Two pliers levers turn on this post, and I'd like you to design it. Measure from the rear lever's outer seat, going forward.

The rear lever has a 6.00 mm bore from 0 to 4 mm, and the post must stay fixed in it. Behind the seat is a counterbore 9.5 mm across and 1 mm deep. The front lever has a 6.00 mm bore from 4 to 8 mm and swings 47° on the post. At 8 mm is the seat for an M4 x 0.7 screw, which comes in from the front, reaches 8 mm back and has a plain neck 0.7 mm long. That screw must be able to close up the levers' end play, now and after wear, so nothing may stop its head before it meets the seat.

The worst cut puts 3,550 N of shear on the post at the 4 mm plane. It sees salt water and grease. Quantity: 50,000 a year.

One piece has to be tight in one lever and free in the other, so the barrel has two diameters. The first 3.8 mm is 6.02 mm across, a 0.02 mm press fit. A 0.2 mm cone then leads down to 5.96 mm, which gives the front lever 0.04 mm of play.

The barrel is 7.7 mm long and ends 0.3 mm short of the screw's seat, so the screw's head always reaches the lever first. The M4 thread runs right through, with a 4.2 mm mouth, 1.1 mm deep, to clear the screw's neck. The wall round the thread is about 1 mm. Its 15.3 mm² carries 3,550 N at 230 MPa, without counting the screw.

I use 420 stainless, which hardens for wear and resists salt better than plain steel. It is cold headed, drilled, tapped, hardened, ground and blackened. The head, 9 mm across and 2 mm high, rests on the seat.

The part in FreeCAD (millimetres):

```python
"""Pivot post. Pressed into the rear lever, and a journal for the front one.

z = 0 is the rear lever's outer seat, and forward is -Z.
"""

import FreeCAD as App
import Part
from FreeCAD import Vector

HALF = 5  # thickness of each lever at the pivot
HEAD_D = 9
HEAD_EDGE = 0.3
SEAT_DEPTH = 1
HEAD_HEIGHT = 2
BORE_D = 6
RUN_PLAY = 0.04
PRESS = 0.02
TAKE_UP = 0.3
THREAD_D = 4
MOUTH_D, MOUTH_DEPTH, POST_EDGE = 4.2, 1.1, 0.2  # the post's mouth clears the screw's unthreaded neck
SEAT_Z = HALF - SEAT_DEPTH
POST_LENGTH, PRESS_LENGTH, PRESS_LEAD = 2 * SEAT_Z - TAKE_UP, 3.8, 0.2
BARREL = [((BORE_D + PRESS) / 2, 0), ((BORE_D + PRESS) / 2, -PRESS_LENGTH),
          ((BORE_D - RUN_PLAY) / 2, -PRESS_LENGTH - PRESS_LEAD), ((BORE_D - RUN_PLAY) / 2, -POST_LENGTH)]


def edges_at(shape, z):
    """The edges of shape that lie at height z."""
    return [e for e in shape.Edges if all(abs(v.Z - z) < 1e-5 for v in e.Vertexes)]


def head():
    """The post's low head, standing on z = 0."""
    disc = Part.makeCylinder(HEAD_D / 2, HEAD_HEIGHT)
    return disc.makeChamfer(HEAD_EDGE, edges_at(disc, HEAD_HEIGHT))


profile = [Vector(r, 0, z) for r, z in [(0, 0), *BARREL, (0, -POST_LENGTH), (0, 0)]]
barrel = Part.Face(Part.makePolygon(profile)).revolve(Vector(0, 0, 0), Vector(0, 0, 1), 360)
barrel = barrel.makeChamfer(POST_EDGE, edges_at(barrel, -POST_LENGTH))

bottom = Vector(0, 0, -POST_LENGTH)
bore = Part.makeCylinder(THREAD_D / 2, POST_LENGTH + HEAD_HEIGHT, bottom)
mouth = Part.makeCylinder(MOUTH_D / 2, MOUTH_DEPTH, bottom)

post = head().fuse(barrel).cut(bore.fuse(mouth)).removeSplitter()

result = post
Part.show(result)
```
